At each top corner of a palletizer's tower, a plate has to join the post to the hanger that holds a hoist bearing. Measure from the tower's outer corner, across and then along its depth.

- Below: a post, 120 x 120 mm, in the corner itself.
- Below: the hanger, a 20 mm upright plate, 190 to 210 mm across and 45 to 265 mm along. A web also ties it to the post.
- Below: the header, a channel of 4 mm sheet, 193 mm high, that runs from the post's inner face (120 mm across) to the next post, 0 to 45 mm along. The plate and the hanger are both welded to it.
- Above: an 80 mm square upright, 0 to 80 mm along. Across, it starts at 0 on the right side and at 40 on the left.

Nothing may stand out past the tower's faces. The bearing's centre is 239 mm across. It brings about 5 kN down and 9.5 kN along the depth. All joints are welded, and the place is wet. 48 a year, four per machine.

The plate has to cover the post and reach the hanger's far face and far end. That makes it 210 x 265 mm. Left plain, the rectangle fits all four corners and takes the upright in either position, so there is one part and no hand.

It is laser-cut from 12 mm stainless 304. The pull of 9.5 kN acts 239 - 120 = 119 mm inside the post's edge and tries to twist the hanger round the post. In its own plane the plate resists with 12 x 120² / 6 = 28,800 mm³, counting only the width on the post: 1.1 kN m gives 39 MPa.

The downward 5 kN makes 0.6 kN m. If the plate took that alone, over the same width, it would see 207 MPa, just below the yield of 215. With the web it sees far less.

The corners are rounded to 6 mm.

The model, in OpenSCAD:

```openscad
// Post cap.
//
// X runs across from the plate's middle, 105 from the tower's outer corner; Y runs along the depth from the tower's face, Z up from the post's top.

$fn = 96;

POST_CORNER = 6;
OUTER_X = 750;
POST_CAP_T = 12;
HANGER_X = 540;
HANGER_REACH = 265;

half = (OUTER_X - HANGER_X) / 2;

module flat_plate(size, t, corner) {
    linear_extrude(t)
        offset(r = corner)
            offset(delta = -corner)
                square(size);
}

translate([-half, 0, 0])
    flat_plate([2 * half, HANGER_REACH], POST_CAP_T, corner = POST_CORNER);
```
